- A hollow piston in a helium cold head. It moves gas between a warm end near room temperature and a cold end at about 80 K, through a heat-storing pack inside it.
- Cylinder bore 58 mm; stroke 25 mm, 72 a minute; dry helium.
- Datum: the body's lower, cold face.
- Pack: bronze mesh, 40 mm across, 82 long, put in from above, its top at 105 mm.
- At 105 mm an aluminium top closes the body with three M3 screws on a 46 mm circle.
- Just below the top sits a sliding seal, 3 mm wide, on an O-ring of 52 mm bore and 2 mm cord.
- Below: a link with a 13.8 mm shank hangs on a cross pin, 5 × 40 mm, at 6 mm. The pin must come out for service.
- Copper surrounds the cylinder up to 19.5 mm when the body is at the top of its stroke. Gas should sweep that copper.
- Axial force up to 270 N; 400 a year.

The body spans some 200 K, so it must hardly conduct; aluminium would leak hundreds of times more heat. Phenolic laminate is light and can be turned from rod.

The pack bore is 40 mm, from 23 mm up to the top. A 35 mm chamber under it leaves a ledge for the pack and feeds four 4 mm ports at 19.5 mm, level with the copper's end at the top of the stroke. Below 25 mm the body is 56.8 mm wide, so the gas runs down a 0.6 mm gap along the copper. Above, it is 57.7 mm and runs close to the bore; the seal forces the gas through the pack.

The seal sits on a 52.4 mm step that the top closes, so the ring needn't be stretched over the body. The M3 holes keep walls of 1.5 mm.

The link's socket is 14 mm wide and 12 deep. The pin bears on 20 mm of laminate on one side of the link and 6 mm on the other. Half of 270 N on 6 × 5 mm is 4.5 MPa. A 3 mm hole opposite lets a punch drive it out.

The model, in CadQuery:

```python
"""First displacer."""

import cadquery as cq

BORE_1 = 58
BODY_1_L = 105
TOP_PCD = 46
PIN_L = 40
PIN_SUNK = 2
NOSE = 2.5
SEAL_H = 3
SEAL_1_ROOT = 52.4
SEAL_GROOVE = SEAL_H + 0.15
PACK_1_D = 40
PACK_1_Z = 23
PLENUM = 7
LEDGE = 2.5
PORT_1_Z = PACK_1_Z - PLENUM / 2
LINK_D = 14
SOCKET = 12
PIN_IN = 6


def evenly(n, first=0):
    return [first + 360 * k / n for k in range(n)]


def pin_holes(z):
    """The seat of a displacer pin, and a hole for the punch that drives it out."""
    d = 5
    seat = PIN_SUNK + PIN_L + 1
    pointed = (
        cq.Workplane("XY", origin=(0, -BORE_1 / 2, z))
        .polyline([(0, 0), (d / 2, 0), (d / 2, seat), (0, seat + 0.3 * d)])
        .close()
        .revolve(360, (0, 0), (0, 1))
    )
    punch = cq.Workplane("XZ", origin=(0, BORE_1 / 2, z)).circle(3 / 2).extrude(BORE_1 - seat)
    return pointed.union(punch)


CORNERS = evenly(4, 45)


def displacer_body(cylinder, length, seal_root, pack_d, pack_z):
    return (
        cq.Workplane("XY")
        .circle((cylinder - 1.2) / 2)  # the gas sweeps the heat station through this gap
        .extrude(pack_z + 2)
        .faces("<Z")
        .edges()
        .chamfer(NOSE)  # finds the bore
        .faces(">Z")
        .workplane()
        .circle((cylinder - 0.3) / 2)
        .extrude(length - SEAL_GROOVE - pack_z - 2)
        .faces(">Z")
        .workplane()
        .circle(seal_root / 2)
        .extrude(SEAL_GROOVE)
        .faces(">Z")
        .workplane()
        .hole(pack_d, length - pack_z)
    )


body = displacer_body(BORE_1, BODY_1_L, SEAL_1_ROOT, PACK_1_D, PACK_1_Z)
body = body.cut(
    cq.Workplane("XY", origin=(0, 0, PACK_1_Z - PLENUM)).circle(PACK_1_D / 2 - LEDGE).extrude(PLENUM)
)
body = body.cut(cq.Workplane("XY").circle(LINK_D / 2).extrude(SOCKET))

# Blind tapped holes in the top: thread, then the tapping drill
for d, depth in ((3, 11), (2.5, 12)):
    body = body.cut(
        cq.Workplane("XY", origin=(0, 0, BODY_1_L))
        .polarArray(TOP_PCD / 2, 0, 360, 3)
        .circle(d / 2)
        .extrude(-depth)
    )

# Radial ports into the plenum
port = cq.Workplane("YZ", origin=(BORE_1 / 2 - 13, 0, PORT_1_Z)).circle(4 / 2).extrude(13)
for a in CORNERS:
    body = body.cut(port.rotate((0, 0, 0), (0, 0, 1), a))

result = body.cut(pin_holes(PIN_IN))
```
